Behind the 20 mm front wall of a grinder's bed, this part takes way oil from a needle valve and shares it among four metering units, one shot for each finished workpiece; 20 are needed a year. The valve comes through a 17 mm hole, and from the wall's inner face it has a G3/8 thread to 10 mm, a 14 mm shank with an O-ring at 19.5 mm, a 9 mm neck from 23 mm and a 10 mm nose from 31 to 37 mm; oil enters at the nose's end and leaves from the neck at 27 mm. The feed tube's G1/8 fitting arrives from behind with pulses of 15 bar, and the metering units, with M6 threads 5 mm long and hexagons of 10 mm, send their tubes upward.

One valve has to feed four outlets at 15 bar, so I join them in a single block, milled from aluminium bar, 110 × 30 × 56 mm. The valve screws into it through the wall and clamps it there, which saves other screws.

The cavity follows the valve: G3/8 thread, 14 mm bore for the O-ring, 10 mm bore for the nose. A short cone from 15.3 to 14 mm leads the ring in, so the bore's edge doesn't cut it. The thinnest wall, beside the thread, is (30 − 16.7)/2 = 6.7 mm, ample for 1.5 MPa.

The G1/8 inlet lies on the valve's axis and meets the nose bore. A 4 mm gallery, drilled from one end and closed by an M8 taper plug, runs into the chamber round the neck. Four M6 outlets meet it from above. At 18 mm pitch their hexagons, 11.5 mm over the corners, leave 6.5 mm for a spanner.

The model, in build123d:

```python
"""Way oil block: z = 0 is the wall's inner face, on the valve's axis; depths behind it run toward -z, and y points up."""

import math
from build123d import *

X, Y, Z = Vector(1, 0, 0), Vector(0, 1, 0), Vector(0, 0, 1)
ADD, CUT = Mode.ADD, Mode.SUBTRACT
PITCH = {3: 0.5, 4: 0.7, 5: 0.8, 6: 1, 8: 1.25, 10: 1.5, 12: 1.75, 16: 2}
G18 = (9.73, 0.907)
G38 = (16.66, 1.337)
M6 = (6, PITCH[6])  # of the oil tubes' fittings
RING_LEAD_IN = 30


def facing(at, way, across=None):
    """A place whose z points along way, and whose x points along across."""
    way = Vector(way)
    return Plane(at, x_dir=across or (Y * way.X if abs(way.X) > 0.99 else X), z_dir=way).location


def both(half, middle=0):
    return (middle - half, middle + half)


OIL_BLOCK_SIZE = ((-18, 92), both(15), (-56, 0))
OIL_GALLERY_Z = -27
OIL_SEAL_D = 14
OIL_SEAL_MOUTH = (15.3, -15)
OIL_OUTLETS = [facing((x, OIL_BLOCK_SIZE[1][1], OIL_GALLERY_Z), Y) for x in range(22, 77, 18)]  # from the valve outward, for the cross feed, the flat way, and the rear and front flanks of the vee way
OIL_INLET, OIL_PLUG = facing((0, 0, OIL_BLOCK_SIZE[2][0]), -Z), facing((OIL_BLOCK_SIZE[0][1], 0, OIL_GALLERY_Z), X)
PLUG_THREADS = ((8, 1), (10, 1))
PLUG_DEEP = 9.5


def copies(piece, places, frame=Location()):
    return [frame * place * piece for place in places]


def outline(points):
    """A sketch through the corners (u, v) or (u, v, radius)."""
    area = sum(a[0] * b[1] - b[0] * a[1] for a, b in zip(points, [*points[1:], points[0]]))
    with BuildSketch() as sketch:
        Polygon(*[p[:2] for p in (points if area > 0 else points[::-1])], align=None)
        for u, v, *radius in points:
            if radius and radius[0]:
                fillet(sketch.vertices().sort_by_distance((u, v, 0))[0], radius[0])
    return sketch.sketch


def prism(shape, axis, span, mode=ADD):
    """Extrudes corners or a sketch over a span of an axis; (u, v) are (y, z) on X, (x, z) on Y and (x, y) on Z."""
    plane = Plane.YZ if axis is X else Plane.XZ if axis is Y else Plane.XY
    sketch = outline(shape) if isinstance(shape, list) else shape
    extrude(Pos(axis * min(span)) * plane.location * sketch, amount=abs(span[1] - span[0]), dir=axis, mode=mode)


def block(xs, ys, zs, mode=ADD, r=0, axis=Z):
    """A block between these limits; its edges along the axis have radius r."""
    us, vs, span = (ys, zs, xs) if axis is X else (xs, zs, ys) if axis is Y else (xs, ys, zs)
    prism(oblong(us, vs, r), axis, span, mode)


def oblong(us, vs, r=0):
    return [(us[0], vs[0], r), (us[1], vs[0], r), (us[1], vs[1], r), (us[0], vs[1], r)]


def turn(profile, axis=Z, mode=ADD, at=(0, 0, 0)):
    """Revolves the corners (place along the axis, radius[, fillet]) about the axis through at."""
    plane = Plane(at, x_dir=axis, z_dir=Y if axis is Z else Z)
    revolve(plane.location * outline(profile), Axis(at, axis), mode=mode)


def steps(start, *lands, hole=0, edge=0):
    """A turned profile from start: each land is (diameter, where it ends); edge chamfers both ends."""
    points, place = [], start
    for d, end in lands:
        points, place = [*points, (place, d / 2), (end, d / 2)], end
    if edge:
        first, last = points[0][1], points[-1][1]
        points = [(start, first - edge), (start + edge, first), *points[1:-1], (place - edge, last), (place, last - edge)]
    return [(start, hole / 2), *points, (place, hole / 2)]


def holes(profile, places):
    with BuildPart() as hole:
        turn(profile)
    return copies(hole.part, places)


def sink(profile, places):
    """Cuts a stepped hole at each place."""
    add(holes(profile, places), mode=CUT)


def tapped_port(thread, deep, hole, reach):
    """The profile of a tapped port: its thread, the core two pitches deeper, and the hole that goes on from the drill's cone."""
    d, pitch = thread
    core, floor = round(d - pitch, 1), -deep - round(2 * pitch, 1)
    return [(-reach, 0), (-reach, hole / 2), (floor - 0.3 * (core - hole), hole / 2), *steps(floor, (core, -deep), (d, 0))[1:]]


def lead_in(d, mouth, places):
    """Cuts the cone that leads an O-ring from a mouth of this size into its bore."""
    long = (mouth - d) / 2 / math.tan(math.radians(RING_LEAD_IN))
    sink([(-long, 0), (-long, d / 2), (0, mouth / 2), (0, 0)], places)


core, z = OIL_SEAL_MOUTH
with BuildPart() as body:
    block(*OIL_BLOCK_SIZE)
    turn(steps(-39, (10, -32), (OIL_SEAL_D, z), (core, -12), (G38[0], 0)), mode=CUT)
    lead_in(OIL_SEAL_D, core, [Pos(0, 0, z)])
    sink(tapped_port(G18, 10, 5, 20), [OIL_INLET])
    sink(tapped_port(PLUG_THREADS[0], PLUG_DEEP, 4, OIL_PLUG.position.X), [OIL_PLUG])
    sink(tapped_port(M6, 7, 3, OIL_BLOCK_SIZE[1][1]), OIL_OUTLETS)

result = body.part
```
